This is the last piece of a robot arm, between the wrist's turning hub and the tool. The tool's face is zero; depths run back toward the arm, and angles from the right-hand side.

Tool side: ISO 9409-1-40-4-M6 with a 25 mm pilot and a 6 mm dowel at 90°.

Hub: 51.96 mm across, end face at depth 16. It has six radial M2.5 threads at depth 20, at 15, 75, 135, 195, 240 and 315°. A rubber ring, 6 mm wide, hides those screws. The arm's fixed part begins at depth 27, 58 mm across; please match it.

A camera bracket with a 58.04 mm bore slips over the front 12 mm. Its M4 screws enter at depth 5.5, at 0 and 270°. Leads pass through the centre.

Load: 5 kg, with torque peaks of 27 N m. Yearly need: 50.

The hub wants a socket, the tool a thick face, and both must share an axis: a turned part in 6061-T6, with its holes drilled in a jig.

It is 58 mm across and 26.5 long, so it turns 0.5 mm clear of the arm. The socket, 52 mm wide, goes over the hub until the web meets its end face. That leaves a 16 mm web, enough for M6 threads 10.5 deep. The 25 mm pilot runs right through the web and passes the leads.

Six countersunk screws hold the 3 mm socket wall. At the peak each takes 27 / 0.026 / 6 = 173 N. Their uneven spacing lets the flange go on one way only. A groove 0.6 mm deep keeps the rubber ring over their heads.

The bracket's two M4 threads lie between the M6 holes, and the outside stays bare so that the bracket fits.

The model, in CadQuery:

```python
"""Tool flange."""

import math
import cadquery as cq

PITCH = {2: 0.4, 2.5: 0.45, 3: 0.5, 4: 0.7, 5: 0.8, 6: 1, 8: 1.25}
CLEAR = {2: 2.4, 2.5: 2.9, 3: 3.4, 4: 4.5, 5: 5.5, 6: 6.6, 8: 9}
SINK = 2.24  # head of ISO 10642, in thread diameters
DOWN = (0, 0, -1)
LEFT = (-1, 0, 0)
BACK = (0, 1, 0)


def sin(degrees):
    return math.sin(math.radians(degrees))


def cos(degrees):
    return math.cos(math.radians(degrees))


def circle_of(radius, count, first=0):
    return at_angles(radius, [first + 360 * k / count for k in range(count)])


def at_angles(radius, angles):
    return [(radius * cos(angle), radius * sin(angle)) for angle in angles]


def turn(profile):
    """Revolves corners (r, z) about the Z axis."""
    return cq.Workplane("XZ").polyline(profile).close().revolve(360, (0, 0, 0), (0, 1, 0))


def bore(at, along, d, depth, thread=0, sink=0):
    """The tool for a hole: a thread at its major diameter, a countersink, and the drill's point."""
    r, core = d / 2, (d - PITCH[d]) / 2 if thread else d / 2
    mouth = [(sink / 2, 0), (r, sink / 2 - r)] if sink else []
    step = [(r, thread), (core, thread)] if thread else []
    profile = [(0, -0.3), (max(r, sink / 2), -0.3), *mouth, *step, (core, depth), (0, depth + 0.6 * core)]
    side = (0, 0, 1) if along[2] == 0 else (1, 0, 0)
    place = cq.Location(cq.Plane(origin=at, xDir=side, normal=along))
    return cq.Workplane(obj=turn(profile).val().moved(place))


def tapped(at, along, m, thread):
    """A blind tapped hole, drilled three pitches past its thread."""
    return bore(at, along, m, thread + 3 * PITCH[m], thread)


def dowel_hole(at, along, d, depth):
    return bore(at, along, d + 0.02, depth)


def sunk(at, along, m, wall):
    return bore(at, along, CLEAR[m], wall + 0.5, sink=SINK * m + 0.5)


HAND = 144
R = 29
SCREWS = 6
LINK_WALL = 3
GAP = 0.5
J7_MOUTH = 117
HUB_Z = (4.5, 11)
RING_W = 6
RING_SINK = 0.6
OUTPUT_RING_Z = 7
OUT_OF_STEP = {255: 240, 285: 300}  # these screws of a ring stand aside, so that the part goes on one way only


def radial(radius, z):
    """The places of a ring's screws, each with the way inward."""
    angles = [15 + 360 * k // SCREWS for k in range(SCREWS)]
    return [((radius * x, radius * y, z), (-x, -y, 0)) for x, y in at_angles(1, [OUT_OF_STEP.get(a, a) for a in angles])]


def ring_holes(z):
    return [sunk(at, way, 2.5, LINK_WALL) for at, way in radial(R - RING_SINK + 0.05, z)]


FLANGE_Z, TOOL_SCREWS, TOOL_PILOT, TOOL_DOWEL = J7_MOUTH - HAND, circle_of(20, 4, 45), 12.5, (0, 20)  # ISO 9409-1-40-4-M6: pilot 25 H7, dowel 6 H7
CLAMP_Z = (-12, 1)


def tool_flange_profile():
    inner, z = R - LINK_WALL, FLANGE_Z
    low, high = z + OUTPUT_RING_Z - RING_W / 2, z + OUTPUT_RING_Z + RING_W / 2
    groove = [(R, low), (R - RING_SINK, low), (R - RING_SINK, high), (R, high)]
    inside = [(TOOL_PILOT + 0.505, 0), (TOOL_PILOT + 0.005, -0.5), (TOOL_PILOT + 0.005, z + HUB_Z[1]), (inner, z + HUB_Z[1]), (inner, z + GAP + 0.4), (inner + 0.4, z + GAP)]
    return [(R, z + GAP), *groove, (R, -0.5), (R - 0.5, 0), *inside]


def clamp_screws(r):
    """One at the front and one at the right."""
    return [((0, -r, sum(CLAMP_Z) / 2), BACK), ((r, 0, sum(CLAMP_Z) / 2), LEFT)]


def tool_flange_holes():
    clamp = [tapped(at, way, 4, 8) for at, way in clamp_screws(R)]
    return ring_holes(FLANGE_Z + OUTPUT_RING_Z) + [tapped((x, y, 0), DOWN, 6, 10.5) for x, y in TOOL_SCREWS] + [dowel_hole((*TOOL_DOWEL, 0), DOWN, 6, 7), *clamp]


flange = turn(tool_flange_profile())
for hole in tool_flange_holes():
    flange = flange.cut(hole)

result = flange
```
